- Lower half of the stem seal in a chemical valve: it must keep liquid from creeping up the wall of the packing box.
- Datum: the flat floor of the box, z = 0.
- Box wall Ø12.2 mm, in a PFA neck only 1.3 mm thick, which gives way under pressure.
- Shank Ø8.4 mm, turning and sliding 11.5 mm.
- Above sits a second ring with a 45° cone pointing down: its tip at z 1.3 mm beside the shank, its cone reaching the box wall at z 3 mm. It presses down with about 150 N.
- 7 bar of acid, ammonia or peroxide from below, 3.5 bar at 120 °C; no grease.
- 10,000 a year.

The ring must stay tight while the neck gives and the material creeps. So its top is a hollow 45° cone: the ring above drives it outward against the box as well as down.

Virgin PTFE resists the chemicals and runs dry on the shank. It cannot be injection moulded, so the ring is turned from rod, with bore, cone and outside cut in one chucking to keep them concentric.

- **Outside 12.28 mm, bore 8.32 mm:** 0.08 mm tight on box and shank before any squeeze.
- **Height:** 1 mm at the bore, rising to 2.68 mm at the outside, which puts most of the sealing length on the box wall.
- **Lip:** a flat land 0.3 mm wide at the top, in place of a feather edge that would tear.
- **Foot:** a 0.3 mm outer chamfer leads the tight ring into the box.

The model, in build123d:

```python
"""Packing."""

from build123d import *

EDGE = 0.3
BOX_D = 12.2
PACKING_GRIP = 0.08
SHANK_D = 8.4
PACKING_BORE, PACKING_D = SHANK_D - PACKING_GRIP, BOX_D + PACKING_GRIP
WEDGE_FROM, LIP = 1, 0.3  # the cone's height at the bore, and the land at each ring's tip
WEDGE_TO = WEDGE_FROM + (PACKING_D - PACKING_BORE) / 2


def revolved(*points):
    """A solid of revolution about Z through (radius, z) points."""
    with BuildPart() as solid:
        with BuildSketch(Plane.XZ):
            Polygon(*points, align=None)
        revolve(axis=Axis.Z)
    return solid.part


bore, r, top = PACKING_BORE / 2, PACKING_D / 2, WEDGE_TO - LIP

result = revolved((bore, 0), (r - EDGE, 0), (r, EDGE), (r, top), (r - LIP, top), (bore, WEDGE_FROM))
```
